On the outboard side of each rover wheel, a sealed ball bearing of 17 × 30 × 7 mm has to be held on the fork's leg. The leg is a thin stainless box tube, 35 mm wide, that ends 19 mm below the axle. Measured from the leg's face toward the wheel, the bearing's open face must stand at 11 mm, and the rim turns at 14 mm. The bearing's inner ring is 21.2 mm across and must turn free. The opposite leg has a plate with a 35 mm hole on the same axis, 118 mm away. The wheel brings 270 N down and about 150 N sideways. Four a year.

A ring of stainless 304, turned from bar, welds to the stainless leg. It is 35 mm across, the leg's own width, and 11 mm long, so the bearing lies flush with its open end.

The seat is 29.98 mm, 0.02 mm under the bearing, with a 2.5 mm wall round it. Behind the seat the opening narrows to 26 mm. That leaves a 2 mm shoulder, which passes the wheel's side push to the leg, and it clears the 21.2 mm inner ring.

Both ends of the axle must line up, and welding moves the leg. The seat is therefore bored after welding, with a long bar through the 35 mm hole in the opposite plate.

The part in OpenSCAD (millimetres):

```openscad
// Fork boss.

$fn = 96;

BEARING_TIGHT = 0.02;
BEARING = [17, 21.2, 30, 7];  // 6903: bore, over the inner ring, outside, width
BOSS_D = 35;
BOSS_L = 11;
chamfer = 0.4;

// The radii of the bearing's seat and of the shoulder for its outer ring, and its width.
s = (BEARING[2] - BEARING_TIGHT) / 2;
land = round((BEARING[2] + BEARING[1]) / 2) / 2;
width = BEARING[3];

R = BOSS_D / 2;

// A body of revolution about z from its outline of (radius, height).
rotate_extrude()
    polygon([
        [R - chamfer, 0],
        [R, chamfer],
        [R, BOSS_L - chamfer],
        [R - chamfer, BOSS_L],
        [s + chamfer, BOSS_L],
        [s, BOSS_L - chamfer],
        [s, BOSS_L - width],
        [land, BOSS_L - width],
        [land, 0]
    ]);
```
